- Frame that unites a touch display and a lit ring on an instrument's leaning front.
- Datum: middle of the lower front edge; x right, v up the face, depth behind it.
- Fascia behind: flat at depth 14, 203 mm wide, 4.5 mm holes at x ±89, v 30 and 226.
- Front panes: 193 x 242 mm, 3 mm thick together, 13.5 mm corners, to lie flush.
- Display: 166 x 104 mm, 0.48 kg, centred at v 179.5. Its ears rest at depth 9, with M3 holes at x ±88.5, v 149.5 and 209.5.
- Light ring: 101 mm square, 3 mm thick, flush, centred at v 65.7, lit from behind. A dock 87 mm wide passes through it.
- Lamp board: front at depth 9, M3 holes at x ±57, v 36.5 and 96.5.
- A selector's hub, 14 mm across, turns behind the lower edge and comes within 7.3 mm of the face.
- Touch up to 30 N; spills and ethanol; 100 a year.

Panes and ring need seats at depth 3, display and lamp board at depth 9, and one casting can hold them in line. It is polyurethane from a soft mould, painted, with threaded inserts laid in.

- **Front recess.** It is 3 mm deep and 0.2 mm larger than the panes all round, so they lie flush and leave no step to wipe around.
- **Web.** A 3 mm web behind the recess backs the panes. Its display window leaves 0.5 mm on each side. The ring's window is 97 mm, which gives the ring a 2 mm ledge to be bonded to. A bar of 12.8 mm remains between the windows.
- **Bosses.** Those for the fascia run from the web to depth 14, which is just the length of an 8 mm M4 insert. Those for display and lamps end at depth 9.
- **Sides.** They widen from 198 mm in front to 203 mm at the fascia, which also frees the casting from its mould.
- **Notch.** At the lower edge, 22 mm wide, it clears the selector's hub by 4 mm on each side.

CAD program (CadQuery, mm):

```python
"""Bezel."""

import cadquery as cq


def grid(dx, dy, x=0, y=0):
    """The four corners of a dx by dy pattern about x, y."""
    return [(x + i * dx / 2, y + j * dy / 2) for j in (-1, 1) for i in (-1, 1)]


HALF = 101.5
CORNER = 18
GAP = 0.4
BEZEL, BEZEL_T, BEZEL_R, BEZEL_CHIN, BEZEL_RIM, PANEL_T = (198, 247), 14, 16, 7, 2.5, 3
BEZEL_BOSSES, SHELF = grid(178, 196, 0, 128), 9
SCREEN_V = 179.5
DISPLAY = (166, 104)
DISPLAY_EARS = grid(177, 60)
RING_V, RING, RING_R = 65.7, 101, 23
LED_HOLES = grid(114, 60)
SHELF_SCREWS = [(x, SCREEN_V + v) for x, v in DISPLAY_EARS] + [(x, RING_V + 0.8 + v) for x, v in LED_HOLES]


def rounded_rect(width, height, radius, y):
    return cq.Sketch().push([(0, y)]).rect(width, height).reset().vertices().fillet(radius)


def panel_outline(inset):
    return rounded_rect(BEZEL[0] - 2 * inset, BEZEL[1] - 2 * inset, BEZEL_R - inset, BEZEL[1] / 2)


web = 2 * PANEL_T
back_outline = rounded_rect(
    2 * HALF, BEZEL[1] + GAP + BEZEL_CHIN, CORNER + 1, (BEZEL[1] + GAP - BEZEL_CHIN) / 2
)
bezel = (
    cq.Workplane("XY")
    .placeSketch(back_outline.moved(cq.Location((0, 0, -BEZEL_T))), panel_outline(0))
    .loft(ruled=True)
    .edges(">Z")
    .fillet(1)
)
bezel = bezel.cut(cq.Workplane("XY").placeSketch(panel_outline(BEZEL_RIM - 0.2)).extrude(-PANEL_T))

# hollow back, and the notch for the selector
back = cq.Workplane("XY", origin=(0, 0, -web))
bezel = bezel.cut(back.placeSketch(panel_outline(3.5)).extrude(-BEZEL_T))
bezel = bezel.cut(back.rect(22, 24).extrude(-BEZEL_T))

for places, d, depth, (insert_r, insert_depth) in (
    (BEZEL_BOSSES, 10, BEZEL_T, (2.5, 8)),
    (SHELF_SCREWS, 8, SHELF, (2, 4)),
):
    bosses = cq.Workplane("XY", origin=(0, 0, -depth)).pushPoints(places)
    bezel = bezel.union(bosses.circle(d / 2).extrude(depth - web))
    bezel = bezel.cut(bosses.circle(insert_r).extrude(insert_depth))

for window in (
    rounded_rect(DISPLAY[0] + 1, DISPLAY[1] + 1, 2, SCREEN_V),
    rounded_rect(RING - 4, RING - 4, RING_R - 2, RING_V),
):
    bezel = bezel.cut(cq.Workplane("XY").placeSketch(window).extrude(-web))

result = bezel
```
